Design the end closure for a hardened guide bar, 17 mm wide and 12.5 high, that travels with the table of an air slide. A roller strip runs in a 90 degree groove in one side of the bar. The closure keeps it from creeping out.

Datum: the centre of the bar's end face. The groove's root is 6.4 mm toward the rollers, at 0.25 mm above centre; its flared end reaches to 5.7 mm, and the strip to 7.45 mm. One M4 thread lies 2.5 mm from centre on that same side, at mid height.

A fixed rail passes 10 mm from centre on the roller side. The table's wall is 8.5 mm away on the other. The ceiling is 6.25 mm above, and the slide's body passes 6.7 mm below. Keep within 4 mm of the end face. The strip may push with 50 N. We build 6,000 a year.

A plate 16.5 × 12 mm fits inside the bar's end face with 0.25 mm to spare all round, so it touches neither ceiling, wall nor rail. It overlaps the strip by 8.25 − 7.45 = 0.8 mm, which stops it.

The stock is 3 mm stainless 304, laser cut with 1.5 mm corner radii. That leaves 1 mm of the 4 mm room, so the screw head must lie flush: a 4.5 mm hole with an 8.4 mm countersink.

There is a single hole, 2.5 mm off centre toward the groove. It brings the screw within about 5 mm of the strip's push; from the centre that lever would be half as long again. One screw can hold the plate because the load is small and close to it.

The model, in CadQuery:

```python
"""Guide stopper."""

import cadquery as cq

GUIDE_W = 17
STOPPER_T, STOPPER_H, STOPPER_R, STOPPER_HOLE, STOPPER_SINK_D = 3, 12, 1.5, 4.5, 8.4
GUIDE_STOPPER_W, GUIDE_STOPPER_Y = GUIDE_W - 0.5, 2.5  # the screw stands off centre, toward the rollers
width = GUIDE_STOPPER_W
holes = [GUIDE_STOPPER_Y]

plate = (
    cq.Workplane("XY")
    .box(width, STOPPER_H, STOPPER_T, centered=(True, True, False))
    .edges("|Z")
    .fillet(STOPPER_R)
    .faces(">Z")
    .workplane(origin=(0, 0, STOPPER_T))
    .pushPoints([(x, 0) for x in holes])
    .cskHole(STOPPER_HOLE, STOPPER_SINK_D, 90)
)

result = plate
```
